Along the front and rear of a machine's welded base, a rail closes the frame at the top and supports the deck. Positions along it are from its middle, and depths from its outer face.

- Ends: welded between two 50 mm square posts, 1767 mm apart.
- Top: flat, under a 1.5 mm deck sheet.
- Inner side: two 50 mm tubes are welded on at -365 and +595 mm. Each may press down with 450 N.
- The hood above adds up to 500 N, spread along the rail.
- At the rear, the hood is held by three M6 screws from above at -750, 0 and +750 mm, 18.5 mm in. Their threads must be strong, though the inside can't be reached.
- One piece should serve front and rear.
- Yearly need: 240.

A long rail with closed ends and screws from above needs a flat top and threads that can be set from outside. I use 50 × 50 × 2.5 mm square tube in S235, sawn to 1767 mm. It matches the posts, so the weld joints are flush.

A 2.5 mm wall is too thin to tap for M6. Three 9 mm holes in the top wall therefore take blind rivet nuts, set after coating. A drill jig places them 18.5 mm from the outer face.

The middle hole is the weak section. The two tubes bend the rail there by 182 N·m and the hood by 110. With the hole taken out, the modulus is about 6,000 mm³, which gives 49 MPa against a yield of 235.

At the front the same holes stay empty under the deck and only vent the tube during welding.

The part in FreeCAD (millimetres):

```python
"""Top rail. The origin is in the middle of the tube: its outer face is at y = -25, its top at z = 25."""

import FreeCAD as App
import Part
from FreeCAD import Vector

LENGTH = 1870
SKIN = 1.5
TUBE, TUBE_WALL = 50, 2.5  # base frame
INSET = SKIN + TUBE / 2  # middle of an edge tube, from the outside of the skin that covers it
INNER = SKIN + TUBE
RAIL_LENGTH = LENGTH - 2 * INNER
RIVET_NUT = {4: (6, 9.5, 9), 5: (7, 11, 10), 6: (9, 12.5, 13)}  # hole, length as set, head
HOOD_SCREW = 20  # also from the outside of the skin, so 18.5 from the rail's outer face
HOOD_SCREW_X = (-750, 0, 750)
DOWN = Vector(0, 0, -1)


def holes(shape, spots, way, d, depth):
    return shape.cut([Part.makeCylinder(d / 2, depth, p, way) for p in spots])


def rounded_bar(size, radius, length):
    """Square bar along x, centred on the origin, with its long edges rounded."""
    bar = Part.makeBox(length, size, size, Vector(-length / 2, -size / 2, -size / 2))
    long_edges = [e for e in bar.Edges if abs(e.Length - length) < 1e-6]
    return bar.makeFillet(radius, long_edges)


def box_section(size, wall, length):
    return rounded_bar(size, 2 * wall, length).cut(rounded_bar(size - 2 * wall, wall, length))


rail = box_section(TUBE, TUBE_WALL, RAIL_LENGTH)
rail = holes(rail, [Vector(x, HOOD_SCREW - INSET, TUBE / 2) for x in HOOD_SCREW_X], DOWN, RIVET_NUT[6][0], TUBE_WALL)

result = rail
Part.show(result)
```
